Beside its poles a 400 V transfer switch has a housing for position switches and small transformers on a steel frame. Design the rear tray, which goes on from behind over the finished frame.

From its left edge (x), lower rim (z) and the mounting plate (D), in mm:

- The cover meets it at D 72 over 99.4 x 270. For a lip on the tray, the inner edge of the cover's 2.5 mm wall has a rebate 1.3 wide and 1.7 deep, along both rims from x 18.1 and up the right side. Its three 2.9 mm tapping screws, at x 24.4, z 261 and x 72.6, z 9 and 261, clamp at D 85.
- Two frame tabs, x up to 34.4 and 24 high, have M5 threads at x 26.4, z 66 and 224. Their rear faces lie at D 5.5.
- The frame's 3 mm plate, from x 12.4, leaves at both rims between D 10 and 71. At the upper one its bend reaches x 16.7.
- Shaft, rods and wires enter on the left, z 10 to 215.

Air -25 to 70 °C. 3,000 a year.

Three screws clamp the cover 13 mm in front of the seam, so the tray needs posts that stand out of it. Each is a column up to D 85, 11 mm across at its foot, with a 2.3 mm pilot hole 9 mm deep. A 7.4 mm bore from behind leaves walls of 1.8 mm, which won't sink as solid columns would. Webs tie the columns to the nearest wall as far as the seam.

The tray is moulded in PC-ABS V0 with 2.5 mm walls. Its floor ribs reach D 7, deeper into the room than the tabs' rear faces at D 5.5. They therefore have to miss the tabs, and the nearest upright rib passes 3.3 mm to their right.

Slots in both rims let the frame's plate out with 0.3 mm on its flat sides. The upper slot is 1.2 mm wider for the bend. Slots and left opening run out to the seam, so the tray slides over the finished frame.

Pads meet the tabs. Their M5 heads are sunk from behind, and steel sleeves carry the clamping force.

CAD program (CadQuery, mm):

```python
"""End base.

The tray's left edge lies at x = 367.6, its lower rim at z = 38 and the mounting plate at y = 0; y = -D.
"""

import math
import cadquery as cq

DRAFT = 0.6  # degrees, on all mouldings
CORE_DRAFT, SHUT_OFF = 1, 3  # degrees, inside deep walls and at the edges of windows in them
WALL, RIB_T, RIB_H, LIP_T, LIP_H = 2.5, 1.3, 4.5, 1.2, 1.5  # housings
EDGE_R = 0.5
CORNER_R, ROOT_R = 1.5, 0.7  # inside the housings
PLATE_GAP = 0.3  # round a bracket plate where it leaves its base
GATE_PAD, GATE_DRILL = (14, 1.2), (6, 0.1)  # at a sprue: diameter, depth
PLATE_T = 3
PLAY = 0.2
PILOT = 2.3
PILOT_DEEP = 9
SCREW_SLEEVE, HEAD_POCKET = (8, 6), 11  # where an M5 screw clamps a moulding: the sleeve's outside and bore, the room for the head
MECH_SEAM = 74
BASE_WINDOW_Z = (43, 276)
POLE_Z = (38, 308)
AXIS_Z = 135
END_X, END_SEAM = (367.6, 467), 72
WELLS, WELL_DIA, WELL_D = [(392, 299), (440.2, 299), (440.2, 47)], 7.4, 85
END_RIBS_X, END_RIBS_Z, END_GATE = (406, 429), (80, 133, 186, 239), (417.5, 170)
RIGHT_PLATE_X = 380
PLATE_D = (10, 147)
END_TABS_Z = (104, 262)
REAR_TAB_L = 22
REAR_TAB_D = 5.5


def span(middle, width):
    return middle - width / 2, middle + width / 2


def inset(ends, by):
    return ends[0] + by, ends[1] - by


def front(d):
    """The workplane at depth d, with x and z as its axes."""
    return cq.Workplane("XZ", origin=(0, -d, 0))


def block(x, z, start, end, draft):
    """A block between the ends x and z. It narrows from the depth start to the depth end."""
    return (
        front(start)
        .center(sum(x) / 2, sum(z) / 2)
        .rect(abs(x[1] - x[0]), abs(z[1] - z[0]))
        .extrude(end - start, taper=draft)
    )


def discs(dia, centres, start, end, draft=0):
    return front(start).pushPoints(centres).circle(dia / 2).extrude(end - start, taper=draft)


END_TAB_SCREWS = [(RIGHT_PLATE_X + REAR_TAB_L - 8, z) for z in END_TABS_Z]

# The housing, rounded everywhere but at its seam
base = block(END_X, POLE_Z, END_SEAM, 0, DRAFT).edges("not <Y").fillet(EDGE_R)

# Its hollow, round the ribs on its floor
middle = (sum(END_X) / 2, sum(POLE_Z) / 2)
ribs_up = (
    front(WALL)
    .pushPoints([(x, middle[1]) for x in END_RIBS_X])
    .rect(RIB_T, POLE_Z[1] - POLE_Z[0])
    .extrude(RIB_H, taper=DRAFT)
)
ribs_across = (
    front(WALL)
    .pushPoints([(middle[0], z) for z in END_RIBS_Z])
    .rect(END_X[1] - END_X[0], RIB_T)
    .extrude(RIB_H, taper=DRAFT)
)
room = (
    block(inset(END_X, WALL), inset(POLE_Z, WALL), END_SEAM, WALL, CORE_DRAFT)
    .edges("not (<Y or >Y)")
    .fillet(CORNER_R)
    .cut(ribs_up)
    .cut(ribs_across)
    .edges(">Y")
    .fillet(ROOT_R)
)
base = base.cut(room)

# The lip on its rim, which ends short of the bracket plate
lip_top = END_SEAM + LIP_H
lip_inside = WALL - LIP_H * math.tan(math.radians(CORE_DRAFT))
lip = block(
    (RIGHT_PLATE_X + 2 * PLATE_T, END_X[1] - WALL + LIP_T),
    inset(POLE_Z, WALL - LIP_T),
    END_SEAM,
    lip_top,
    CORE_DRAFT,
).cut(block(inset(END_X, lip_inside), inset(POLE_Z, lip_inside), lip_top, END_SEAM, CORE_DRAFT))
base = base.union(lip)

# Thickens the wall behind the sprue, whose stub is drilled off below the face
gate = cq.Workplane("XY", origin=(END_GATE[0], 0, END_GATE[1]))
pad_r, pad_t = GATE_PAD[0] / 2, GATE_PAD[1]
pad = (
    gate.polyline([
        (0, -WALL),
        (pad_r, -WALL),
        (pad_r - pad_t * math.tan(math.radians(60)), -WALL - pad_t),
        (0, -WALL - pad_t),
    ])
    .close()
    .revolve(360, (0, 0, 0), (0, 1, 0))
)
dia, deep = GATE_DRILL
drilling = (
    gate.polyline([(0, 0), (dia / 2, 0), (dia / 2, -deep), (0, -deep - 0.3 * dia)])
    .close()
    .revolve(360, (0, 0, 0), (0, 1, 0))
)
base = base.union(pad).cut(drilling)

# A column at each screw well, tied to the nearest wall
base = base.union(discs(11, WELLS, 1, WELL_D, DRAFT))
for x, z in WELLS:
    wall_z = POLE_Z[1] - 1.2 if z > AXIS_Z else POLE_Z[0] + 1.2
    base = base.union(block(span(x, 6.5), (z, wall_z), 1, END_SEAM, DRAFT))
base = base.cut(discs(WELL_DIA, WELLS, 0, WELL_D - PILOT_DEEP, DRAFT))

# Hollows in the webs that tie the base's columns to its walls
web_cores = (
    front(0)
    .pushPoints([(x, z + math.copysign(3.6 / 2, z - AXIS_Z)) for x, z in WELLS])
    .slot2D(3.6 + 4, 4, 90)
    .extrude(END_SEAM - WALL, taper=DRAFT)
)
base = base.cut(web_cores)
base = base.cut(discs(PILOT, WELLS, WELL_D, WELL_D - PILOT_DEEP, DRAFT))

# Pads in the floor for the frame's rear tabs, with the screws' heads sunk from behind
base = (
    base.union(discs(HEAD_POCKET + 2 * WALL, END_TAB_SCREWS, WALL, REAR_TAB_D, DRAFT))
    .cut(discs(HEAD_POCKET, END_TAB_SCREWS, 0, REAR_TAB_D - WALL, DRAFT))
    .cut(discs(SCREW_SLEEVE[0] + PLAY / 2, END_TAB_SCREWS, 0, REAR_TAB_D))
)

# The opening in the wall toward the poles
base = base.cut(block(span(END_X[0], 20), BASE_WINDOW_Z, END_SEAM, WALL + RIB_H, SHUT_OFF))

# The slots by which the bracket plate leaves the base
for outside, inside, bend in zip(POLE_Z, inset(POLE_Z, 2 * WALL), (0, 1.2)):
    x = (RIGHT_PLATE_X - PLATE_GAP, RIGHT_PLATE_X + PLATE_T + bend + PLATE_GAP)
    y = (-MECH_SEAM - LIP_H, PLATE_GAP - PLATE_D[0])
    plate_slot = (
        cq.Workplane("XY", origin=(0, 0, outside))
        .center(sum(x) / 2, sum(y) / 2)
        .rect(x[1] - x[0], y[1] - y[0])
        .extrude(inside - outside, taper=CORE_DRAFT)
    )
    base = base.cut(plate_slot)

result = base
```
